A 34 g walking robot stands for part of every step on its two middle legs alone, one left and one right. Each hangs from two M2 pivot screws with level axes, 8.3 mm apart, and its sole lies 24 mm below the lower one. The robot's centre of mass lies 6.5 mm behind the mean plane of the two legs, so the feet have to reach back under it with a few millimetres to spare. Another leg passes about 15 mm behind. If a child holds the foot while the motor stalls, it is pushed with about 4 N along the walk, square to the screws. One piece should serve both sides; 800 a year.

Standing on two feet is a matter of toe length. The mass lies 6.5 mm behind the legs, and a toe of 12 mm leaves 5.5 mm behind it, while staying nearly 3 mm short of the leg that passes.

The leg is one strip of 1.5 mm PVC, 5.5 mm wide, with its broad face square to the pivots and its foot bent backwards at 1.5 mm inside radius. The held foot then bends the strip edgewise, where it is strong: 4 N x 24 mm = 96 N mm over 7.1 mm³ at the lower hole, or 13.5 MPa. Half the robot's weight at the toe's tip gives less than 2 MPa.

Twist sets the thickness. Held by the toe's tip, the strip also takes 4 N x 12 mm = 48 N mm about its own length, over 3.4 mm³: 14 MPa in shear, and PVC yields at about 29. A 1 mm strip has only 1.6 mm³ and would take 30 MPa, so it could stay twisted. The extra 0.5 mm lies towards the nuts: the pivot screws still end 0.15 mm beyond them, and one toe comes 0.25 mm nearer to the leg that passes.

The strip is the same on both sides of its centre line, so left and right are one piece. It is die-cut and bent hot over a form, and the 2.1 mm holes are drilled last, in a jig that measures from the sole. Both legs then stand equally tall.

The part in build123d (millimetres):

```python
"""Middle leg."""

from build123d import *

SHEET = 1.5  # 1 mm could stay twisted when the foot is held by its toe
BEND_R = 1.5
SCREW_HOLE = 2.1
LEG_HOLES = 8.3
WIDE_W = 5.5
LINK_END = 2.5
CLIP = 1.2
LEG_DROP = 24
MIDDLE_TOE = 12
HALF = SHEET / 2
SOLE = HALF - LEG_DROP
MIDDLE_LEG = [(0, LEG_HOLES + LINK_END), (0, SOLE, BEND_R), (-MIDDLE_TOE, SOLE)]


def side_view(corners):
    """The edge of a bent strip, in the YZ plane."""
    with BuildSketch(Plane.YZ) as sketch:
        with BuildLine() as centre:
            Polyline(*(c[:2] for c in corners))
            for y, z, radius in corners[1:-1]:
                fillet(centre.vertices().sort_by_distance((y, z, 0))[0], radius + HALF)
        trace(line_width=SHEET)
    return sketch.sketch


corners = MIDDLE_LEG

profile = side_view(corners)
with BuildPart() as part:
    extrude(profile, WIDE_W / 2, both=True)
    chamfer(part.edges().filter_by(Axis.Y).group_by(Axis.Z)[-1], CLIP)
    with BuildSketch(Plane.XZ):
        with Locations((0, 0), (0, LEG_HOLES)):
            Circle(SCREW_HOLE / 2)
    extrude(amount=SHEET, both=True, mode=Mode.SUBTRACT)

result = part.part
```
